We need the member that spans a CNC router's moving gantry and carries its 55 kg cutting head. Datum is its middle: x along it, y toward the head, z up.

- Below, z −120: feet, |x| 850 to 1,023, with 44 mm cable ducts at x ±953, y 0.
- Front, y 80: rail pads at z ±99, out to x ±1,020.
- Top, z 120: rack pad, y 43 to 68; buffer screws at x ±972 and ±996, y 28 and 62; sensor target, x 888, y −10.4 and −30.4.
- Back, y −80, screws at: cable trough, x −1,000 to −40 every 240, z −93; oil pump, x 890 and 1,026, z 72; cable hood, x −74 and 64, z −16; two hatches, ±98 × ±36 about x ±850, z −5.
- Ends: a 3 mm cap welded on each, out to x ±1,042.

Cables run inside from hood to ducts. The cutter takes 300 N at y 320, z −334. Fine dust; 150 a year.

The beam must stay stiff in bending and twist while cables run through it. A closed box does both, so it is a sawn 160 × 240 × 6 mm S235 tube, 2,078 mm long. That length passes the outermost pump screw by 13 mm.

Across its thin direction I is about 20 × 10⁶ mm⁴. Over 1,873 mm between the middles of the feet, 300 N bends it by 300 × 1,873³ / (48 × 210,000 × 20 × 10⁶) = 0.010 mm. The cutter's 300 N at √(320² + 334²) = 463 mm adds 139 N m of twist, which the closed section resists far better than an open channel would.

All three windows are in the back wall, away from the rails. Two of 168 × 68 mm sit near the feet, where bending is small, and give a hand access to the ducts. The right one opens only with the oil pump off, as the pump and its tank cover the hatch's outer screws. The third, 88 × 66 mm, lets cables in under the hood.

The 6 mm wall holds seven turns of an M5 thread, so no nuts are needed inside. Windows and threads are milled after welding and stress relief, so they stay in place.

CAD program (CadQuery, mm):

```python
"""Gantry beam. It is lifted by two slings round the tube, just inside its feet."""

from math import pi
import cadquery as cq


def pair(reach, about=0):
    return (about - reach, about + reach)


def row(first, step, count):
    return tuple(first + step * k for k in range(count))


def grid(us, vs):
    """Every point of these coordinates; each is one number or several."""
    us, vs = (v if isinstance(v, (tuple, list)) else (v,) for v in (us, vs))
    return [(u, v) for u in us for v in vs]


TOOTH_PITCH = 5
PINION_TEETH = 20
PINION_R = PINION_TEETH * TOOTH_PITCH / (2 * pi)
BUFFER_LENGTH = 25
BUFFER_HOLES = grid(pair(17), (-26, -50))
DOG_HOLES = grid(0, pair(10))
SENSOR_EYE = 9
BEAM_HALF = 1042
BEAM_TUBE = (160, 240, 6)
BEAM_CAP = 3
BEAM_BACK = -BEAM_TUBE[0] / 2
BEAM_UNDER, BEAM_TOP = pair(BEAM_TUBE[1] / 2)
UPRIGHT_X = 895
DUCT_X = 58
DUCT_D = 44
X_RACK_Y = 41.5
X_BUFFER_X, X_BUFFER_Y = 946, 45
HATCH_X = pair(850)
HATCH_Z = -5
HATCH_HOLES = grid(pair(98), pair(36))
INLET_HOLES = grid((-74, 64), -16)
INLET_MOUTH = ((-40, 48), (-50, 16), 20)  # in the beam's back: x, z, corner radius
X_TROUGH_HOLES = grid(row(-1000, 240, 5), -93)
OILER_AT = (958, 20)
OILER_HOLES = grid(pair(68), 52)
HEAD_X = 195
X_STRIKE = 112
X_SENSOR_AT = (55, 84)
X_RANGE = pair(X_BUFFER_X - BUFFER_LENGTH - X_STRIKE, -HEAD_X)
HOME = 5  # the head's home sensor stands over the middle of its target, the dog, this far before the head meets the buffer

SIDES = (1, -1)  # right, left
X_DOG = (HEAD_X + X_SENSOR_AT[1] + X_RANGE[1] - HOME, X_RACK_Y - PINION_R - X_SENSOR_AT[0] + SENSOR_EYE)  # on the beam

width, height, wall = BEAM_TUBE
half_length = BEAM_HALF - BEAM_CAP

# Rectangular hollow section about the origin
bore = (
    cq.Workplane("YZ")
    .rect(width - 2 * wall, height - 2 * wall)
    .extrude(half_length, both=True)
    .edges("|X")
    .fillet(0.6 * wall)
)
beam = (
    cq.Workplane("YZ")
    .rect(width, height)
    .extrude(half_length, both=True)
    .edges("|X")
    .fillet(1.6 * wall)
    .cut(bore)
)

back = cq.Workplane("XZ", origin=(0, BEAM_BACK, 0))
under = cq.Workplane("XY", origin=(0, 0, BEAM_UNDER))
top = cq.Workplane("XY", origin=(0, 0, BEAM_TOP))

# Windows in the back
hatch_windows = (
    back.pushPoints([(x, HATCH_Z) for x in HATCH_X])
    .rect(2 * 84, 2 * 34)
    .extrude(-wall)
    .edges("|Y")
    .fillet(12)
)
(x0, x1), (z0, z1), mouth_radius = INLET_MOUTH
inlet_window = (
    back.center((x0 + x1) / 2, (z0 + z1) / 2)
    .rect(x1 - x0, z1 - z0)
    .extrude(-wall)
    .edges("|Y")
    .fillet(mouth_radius)
)
beam = beam.cut(hatch_windows).cut(inlet_window)

# Cable ducts into the uprights
ducts = under.pushPoints(grid(pair(UPRIGHT_X + DUCT_X), 0)).circle(DUCT_D / 2).extrude(wall)

# Screw holes in the back
hatches = [(x + u, HATCH_Z + v) for x in HATCH_X for u, v in HATCH_HOLES]
oiler = [(OILER_AT[0] + u, OILER_AT[1] + v) for u, v in OILER_HOLES]
back_holes = (
    back.pushPoints(hatches + INLET_HOLES + X_TROUGH_HOLES + oiler)
    .circle(5 / 2)
    .extrude(-wall)
)

# Screw holes in the top, for the buffers and the dog
buffers = [(s * (X_BUFFER_X - v), X_BUFFER_Y + s * u) for s in SIDES for u, v in BUFFER_HOLES]
buffer_holes = top.pushPoints(buffers).circle(5 / 2).extrude(-wall)
dog_holes = (
    top.pushPoints([(X_DOG[0] + u, X_DOG[1] + v) for u, v in DOG_HOLES])
    .circle(4 / 2)
    .extrude(-wall)
)

result = beam.cut(ducts).cut(back_holes).cut(buffer_holes).cut(dog_holes)
```
